Design the valve that empties a pool robot's dirt tray when it is lifted from the water. The tray's floor is 2.5 mm thick and stands 12 mm above the ground. It has a 4 mm hole with six 7 mm drain holes round it, their centres on a 9.5 mm radius. While the pump runs, the tray is up to 0.04 bar below the pool and the valve must stay shut. When the robot is lifted, about 100 mm of water above the floor must push it open. A screen's ribs cross over the centre, 4.5 mm above the floor's upper face. The valve must go in without tools and stay in with a pull of 1 N. Expect chlorine, salt, sand and 5 to 45 °C. We use 100,000 a year.

Suction has to close the valve and the water's weight has to open it, so it lies against the underside of the floor. A one-piece mushroom does this without a hinge or spring.

The disc is 32 mm across. The drain holes reach out to a 13 mm radius, which leaves 3 mm of sealing rim. It is 1.6 mm thick near the stem and thins to 0.8 mm at the edge, so the edge bends first under a small head of water.

The 4 mm stem is as long as the floor is thick. Above it a barb, 5.4 mm across, tapers to 2 mm so that it can be pushed through the hole. Its tip stands 4 mm over the floor, 0.5 mm under the screen's ribs.

Silicone stays soft in cold water and stands the chemicals. It is pressed in a mould parted at the disc's rim, and the barb is soft enough to strip out.

CAD program (build123d, mm):

```python
"""Drain flap. Z is up, from the underside of the tray's floor."""

import functools
from build123d import *

WALL = 2.5  # thickness of the tray's floor
DRAIN_D = 32
DRAIN_STEM = 4


def outline(points, plane=Plane.XY):
    return Wire.make_polygon([plane.from_local_coords(p) for p in points])


def turned(points):
    """A solid of revolution about Z from its half section, as (r, z)."""
    return Solid.revolve(Face(outline(points, Plane.XZ)), 360, Axis.Z)


@functools.cache
def make_drain_flap():
    stem = DRAIN_STEM / 2
    with BuildPart() as flap:
        add(turned([(0, -1.6), (stem + 3, -1.6), (DRAIN_D / 2, -0.8), (DRAIN_D / 2, 0), (stem, 0), (stem, WALL), (stem + 0.7, WALL), (stem + 0.7, WALL + 0.6), (1, WALL + 4), (0, WALL + 4)]))
    return flap.part


result = make_drain_flap()
```
